Crates, 600 long and 400 mm wide, ride on two belts whose top is at z 413. This rail keeps them straight on the left and stops them at the rear. Datum: conveyor centre, x to the right, y rearward, z from the floor.

The crate touches with a full-width band 6 to 14 mm above the belts; its corners have an 18 mm radius. It enters from −y, sometimes a few millimetres off line, and must come to rest with its rear end at y 300. The rail mounts on the flat outer face of the side plates at x −202.5, on M6 bolts at z 384, y −155, −75, 55 and 220. Outside it, at y ±252, z 430, it holds two reflectors, each with an 8 mm lens and two M3 threads 22 mm apart in y. The crate may push on the stop with 140 N. Room outward to x −240, but only to x −223 between y −46 and 22, where the lift's cheek and its screw heads stand. Annual need: 60.

Guide, lead-in and stop can be one strip of 3 mm 5052, laser-cut and bent twice. The strip spans z 416 to 444, just above the belts, and so covers the crate's widest band. Its inner face is at x −202.5, which leaves the crate 2.5 mm.

At the front the last 30 mm flare out by 20° to catch a crate that is off line, and the tip's corners are rounded to 6 mm. At the rear 30 mm turns inward at y 300. Behind its rounded corner the crate bears 20 to 30 mm from the rail's inner face, so 140 N gives at most 4.2 N m on a 28 x 3 section at the bend: 100 MPa. The moment runs on to the last tab, past the reflector's 9 mm hole. There only 19 x 3 is left, and 4.4 N m about the strip's middle gives 155 MPa. 5052-H32 typically yields at 190 MPa, but only 160 MPa is guaranteed, so the surface there has next to nothing to spare. The stop still holds: the 19 x 3 yields right through only at 6.8 N m.

Four tabs, 28 mm wide, reach down to the bolts, so the rail needs no screws of its own. The reflectors look through 9 mm holes, and their M3 screws are countersunk on the crate's side.

The model, in build123d:

```python
"""Left guide."""

import math
from functools import cache
from build123d import *

CRATE_L = 600
BELT_X = 172.5
PULLEY_Z = 384
BEAM = 40
BEAM_BOLT_Y = (-155, -75, 55, 220)
OUTER_X = BELT_X + BEAM / 2
OUTER_T = 10
GUIDE_X, GUIDE_T, GUIDE_Z, GUIDE_KNEE, GUIDE_FLARE, FLARE_L = OUTER_X + OUTER_T, 3, (416, 444), -285, 20, 30
EYE_Y = 252
EYE_Z = 430
EYE_SCREW = 11
THROUGH = {3: 3.4, 4: 4.5, 5: 5.5, 6: 6.6, 8: 9}  # ISO 273 medium
SIDES = (-1, 1)
UP = (0, 0, 1)
LEFT = (-1, 0, 0)
RIGHT = (1, 0, 0)
CUT = Mode.SUBTRACT


def seat(x, y, z, out=UP, x_dir=None):
    """A place on a face, with its z pointing out of it."""
    return Location(Plane((x, y, z), x_dir=x_dir or (UP if out[0] else RIGHT), z_dir=out))


def rect(u0, u1, v0, v1, radius=0, mode=Mode.ADD):
    with Locations(((u0 + u1) / 2, (v0 + v1) / 2)):
        if radius:
            RectangleRounded(abs(u1 - u0), abs(v1 - v0), radius, mode=mode)
        else:
            Rectangle(abs(u1 - u0), abs(v1 - v0), mode=mode)


def circles(d, points, mode=CUT):
    with Locations(*points):
        Circle(d / 2, mode=mode)


def rod(d, z0, z1, mode=Mode.ADD):
    with Locations((0, 0, (z0 + z1) / 2)):
        Cylinder(d / 2, abs(z1 - z0), mode=mode)


def holes(d, depth, seats):
    with Locations(*seats):
        rod(d, -depth, 0, CUT)


def shifted(points, distance):
    """An open line of points moved to its left, with mitred corners."""
    points = [Vector(*p) for p in points]
    normals = [Vector(a.Y - b.Y, b.X - a.X).normalized() for a, b in zip(points, points[1:])]
    mitres = [normals[0], *((a + b) / (1 + a.dot(b)) for a, b in zip(normals, normals[1:])), normals[-1]]
    return [p + m * distance for p, m in zip(points, mitres)]


def rounded_at(face, corners):
    for point, radius in corners:
        face = face.fillet_2d(radius, [face.vertices().sort_by_distance(point)[0]])
    return face


def folded(points, t):
    """The section of a bent sheet that lies to the left of the points; inside radii equal the thickness."""
    a, b = shifted(points, 0), shifted(points, t)
    lefts = [(q - p).cross(r - q).Z > 0 for p, q, r in zip(a, a[1:], a[2:])]
    corners = [(p, 2 * t if left else t) for p, left in zip(a[1:], lefts)] + [(p, t if left else 2 * t) for p, left in zip(b[1:], lefts)]
    return rounded_at(Face(Wire.make_polygon(a + b[::-1])), corners)


def mirrored(part):
    with BuildPart() as twin:
        add(part)
        mirror(about=Plane.YZ, mode=Mode.REPLACE)
    return twin.part


BEAM_BOLTS = [(y, PULLEY_Z) for y in BEAM_BOLT_Y]


def guide():
    """Flared at the front; at the rear it turns in as the crate's stop."""
    flare = math.radians(GUIDE_FLARE)
    points = [(BELT_X, CRATE_L / 2), (GUIDE_X, CRATE_L / 2), (GUIDE_X, GUIDE_KNEE), (GUIDE_X + FLARE_L * math.sin(flare), GUIDE_KNEE - FLARE_L * math.cos(flare))]
    with BuildPart() as rail:
        with BuildSketch(Plane.XY.offset(GUIDE_Z[0])):
            add(folded(points, GUIDE_T))
        extrude(amount=GUIDE_Z[1] - GUIDE_Z[0])
        fillet(rail.edges().filter_by(lambda e: abs(e.length - GUIDE_T) < 0.01 and e.center().Y < GUIDE_KNEE - FLARE_L / 2), 6)  # no sharp corners at the entry
        with BuildSketch(Plane.YZ.offset(GUIDE_X)):
            for y in BEAM_BOLT_Y:
                rect(y - 14, y + 14, PULLEY_Z - 12, EYE_Z, 5)
            circles(THROUGH[6], BEAM_BOLTS)
        extrude(amount=GUIDE_T)
    return rail.part


EYE_SCREWS = [(s * EYE_Y + v * EYE_SCREW, EYE_Z) for s in SIDES for v in SIDES]


@cache
def make_right_guide():
    with BuildPart() as rail:
        add(guide())
        holes(9, GUIDE_T, [seat(GUIDE_X, s * EYE_Y, EYE_Z, LEFT) for s in SIDES])
        with Locations(*[seat(GUIDE_X, y, z, LEFT) for y, z in EYE_SCREWS]):
            CounterSinkHole(THROUGH[3] / 2, 1.12 * 3, GUIDE_T, counter_sink_angle=90)
    return rail.part


@cache
def make_left_guide():
    return mirrored(make_right_guide())


result = make_left_guide()
```
